Design the bare main circuit board of a climate probe: outline and holes. Origin at its middle, x along the connector side, y to the rear, in mm.

The case leaves 57.1 x 30.1 inside. It has 1.8 mm pegs at (-25, 12) and (16, 3), and 2.2 mm screws at (±24, 0).

Parts to be soldered in:
- Jack at x -11: two 3.1 mm posts at x ±5.715 from there, y -9.48; eight 0.46 mm pins at 1.27 pitch, alternating between y -3.13 and -0.59.
- Terminal block: four 0.8 mm square pins, 5 apart, centred on (10, -8.7).
- Lamp: two 0.5 mm square leads, 2.54 apart, centred on (1.8, 1.6).
- Sensor header: four 0.64 mm square pins, 2.54 apart, centred on (18.4, 11.5).

The electronics warm the board by about 2 K, and as little of that as possible may reach the header. A tug on the jack can reach 50 N. Quantity: 20,000 a year.

FR4, 1.6 mm thick, is stiff enough to carry the jack and the terminal block, and it is drilled and routed in panels. At 56 x 29.6 mm the board has about 0.5 mm of room at each end and 0.2 mm front and back, so the pegs place it and not the walls. Their holes are 2 mm, which leaves 0.1 mm a side. The screws get 2.5 mm.

Heat reaches the header mainly along the board, so I cut that path. A slit 1.6 mm wide at y 7.5 runs from x 11.7 out through the right edge. The header then stands on a tongue 6.5 mm wide that joins the rest at one end only. The cost is that the tongue's far end is free.

The jack's posts sit in 3.2 mm holes with 0.05 mm of play a side, so they back up the soldered pins against a tug. Pin holes are 0.76 mm for the jack, 1.3 for the terminals, 0.9 for the lamp and 1.0 for the header.

The part in CadQuery (millimetres):

```python
"""Board. The bare board."""

import cadquery as cq

JACK_X = -11
LED_AT = (1.8, 1.6)
VENT_X = 13
VENT_PITCH = 3.6
SCREWS = [(-24, 0), (24, 0)]
SCREW_HOLE = 2.5
BOARD_L = 56
BOARD_W = 29.6
BOARD_T = 1.6
BOARD_R = 2
SLIT_X, SLIT_Y, SLIT_W = 12.5, 7.5, 1.6
PEGS = [(-25, 12), (16, 3)]
PEG_HOLE = 2
SENSOR_AT = (VENT_X + 1.5 * VENT_PITCH, 11.5)
HEADER_WAYS = 4
HEADER_PITCH = 2.54
HEADER_HOLE = 1
JACK_Y = -17.1
WAYS = 8
POST_HOLE = 3.2
JACK_PIN_HOLE = 0.76
POSTS = [(side * 5.715, 7.62) for side in (-1, 1)]
PIN_PITCH, PIN_Y = 1.27, 13.97
JACK_PINS = [((k - (WAYS - 1) / 2) * PIN_PITCH, PIN_Y + k % 2 * 2 * PIN_PITCH) for k in range(WAYS)]
POLES, POLE_PITCH, TERMINAL_AT = 4, 5, (10, -8.7)
POLE_HOLE = 1.3
LED_PITCH = 2.54
LED_LEAD_HOLE = 0.9

board = (
    cq.Workplane("XY")
    .box(BOARD_L, BOARD_W, BOARD_T, centered=(True, True, False))
    .edges("|Z")
    .fillet(BOARD_R)
)

# parts the sensor's tongue from the rest
slit = (
    cq.Workplane("XY", origin=(BOARD_L / 2, SLIT_Y, 0))
    .slot2D(BOARD_L - 2 * SLIT_X + SLIT_W, SLIT_W)
    .extrude(BOARD_T)
)
board = board.cut(slit)

board = (
    board.faces(">Z").workplane(origin=(0, 0, 0))
    .pushPoints(SCREWS).hole(SCREW_HOLE)
    .pushPoints(PEGS).hole(PEG_HOLE)
)
board = (
    board.faces(">Z").workplane(origin=(JACK_X, JACK_Y, 0))
    .pushPoints(POSTS).hole(POST_HOLE)
    .pushPoints(JACK_PINS).hole(JACK_PIN_HOLE)
)
board = (
    board.faces(">Z").workplane(origin=(*TERMINAL_AT, 0))
    .rarray(POLE_PITCH, 1, POLES, 1).hole(POLE_HOLE)
)
board = (
    board.faces(">Z").workplane(origin=(*LED_AT, 0))
    .rarray(LED_PITCH, 1, 2, 1).hole(LED_LEAD_HOLE)
)
board = (
    board.faces(">Z").workplane(origin=(*SENSOR_AT, 0))
    .rarray(HEADER_PITCH, 1, HEADER_WAYS, 1).hole(HEADER_HOLE)
)

result = board
```
